Three places in a toy's gear train each need a 25:9 reduction, and one shape should serve all three, so 300,000 are needed a year. Each gear runs loose on a 1.5 mm steel pin and takes 5.05 mm of its length, end play included. It is driven by a nine-tooth pinion of module 0.5 at 8.5 mm centres, and drives either a 25-tooth wheel at 8.5 mm or a 30-tooth wheel, 1.6 mm wide, at 9.75 mm. These driven wheels lie between 2.8 and 4.45 mm from the start of the gear's length. The last one carries 0.7 N on its small teeth when the motor stalls. A sudden 20 N press on the toy can push back with up to 9.5 N.

With 300,000 a year from one shape, injection moulding in acetal is the obvious route. The wheel has 25 teeth and is 1.2 mm thick. The pinion has nine teeth and is 3.4 mm long, so that it reaches the next wheel in each of the three places. A 0.3 mm hub keeps the wheel's face off its neighbour, and the total of 4.9 mm leaves 0.15 mm of end play. The bore is 1.7 mm.

The pinion's teeth are 0.88 mm thick at the pitch circle, against 0.55 for the wheel's, because few teeth are weak at the root: here 0.67 mm. At stall a tooth sees 6 x 0.7 x 1.3 / (1.6 x 0.67²) = 8 MPa. The full 9.5 N would give about 100 MPa, beyond yield, so that case relies on the train running back and must be tested.

The gate sits on a small pad on the wheel's web, off the teeth and the running faces.

The part in build123d (millimetres):

```python
"""Stepped gear."""

import math
from build123d import *

RUN = 0.2  # play of moulded pivots
GATE_R, GATE_PAD_D, GATE_PAD_H = 3.8, 1.4, 0.2  # a gear is gated on its web, where nothing runs
MODULE = 0.5
PINION_TEETH = 9
WHEEL_TEETH = 25
PINION_FORM, WHEEL_FORM = (0.88, 0.65, 0.65, 0), (0.55, 0.45, 0.85, 20)  # tooth thickness, addendum, dedendum, flare of the root
PIN_D = 1.5
GEAR_HUB_D, GEAR_HUB_L, WHEEL_T, PINION_L = 3.4, 0.3, 1.2, 3.4


def tan(angle):
    return math.tan(math.radians(angle))


def polar(start, length, angle):
    return (start[0] + length * math.cos(math.radians(angle)), start[1] + length * math.sin(math.radians(angle)))


GEAR_BORE = PIN_D + RUN
LOW = (Align.CENTER, Align.CENTER, Align.MIN)
HIGH = (Align.CENTER, Align.CENTER, Align.MAX)


def level(z):
    return Plane.XY.offset(z)


def gear_outline(module, teeth, thick, tip_r, root_r, turn=0, flare=0):
    """Teeth of 20 degrees, the first on +X; each flank is an arc through three points of its involute, and runs straight below the base circle."""
    pitch_r = module * teeth / 2
    base_r = pitch_r * math.cos(math.radians(20))
    start_r = max(base_r, root_r)

    def involute(r):
        pressure = math.acos(min(base_r / r, 1))
        return math.tan(pressure) - pressure

    def flank(r, tooth, side):
        half = math.degrees(thick / 2 / pitch_r + involute(pitch_r) - involute(r) + max(start_r - r, 0) * tan(flare) / r)
        return polar((0, 0), r, turn + 360 * tooth / teeth + side * half)

    radii = (start_r, (start_r + tip_r) / 2, tip_r)
    with BuildSketch() as outline:
        with BuildLine():
            for tooth in range(teeth):
                for side in (-1, 1):
                    ThreePointArc(*(flank(r, tooth, side) for r in radii))
                    if root_r < start_r:
                        Line(flank(root_r, tooth, side), flank(start_r, tooth, side))
                Line(flank(tip_r, tooth, -1), flank(tip_r, tooth, 1))
                Line(flank(root_r, tooth, 1), flank(root_r, tooth + 1, -1))
        make_face()
    return outline.sketch


def inner_teeth(teeth, form, module=MODULE):
    thick, addendum, dedendum, flare = form
    r = module * teeth / 2
    return gear_outline(module, teeth, thick, r + addendum, r - dedendum, flare=flare)


with BuildPart() as gear:
    Cylinder(GEAR_HUB_D / 2, GEAR_HUB_L, align=LOW)
    extrude(level(GEAR_HUB_L) * inner_teeth(WHEEL_TEETH, WHEEL_FORM), WHEEL_T, dir=(0, 0, 1))
    extrude(level(GEAR_HUB_L + WHEEL_T) * inner_teeth(PINION_TEETH, PINION_FORM), PINION_L, dir=(0, 0, 1))
    Hole(GEAR_BORE / 2)
    with Locations((GATE_R, 0, GEAR_HUB_L)):
        Cylinder(GATE_PAD_D / 2, GATE_PAD_H, align=HIGH)

result = gear.part
```
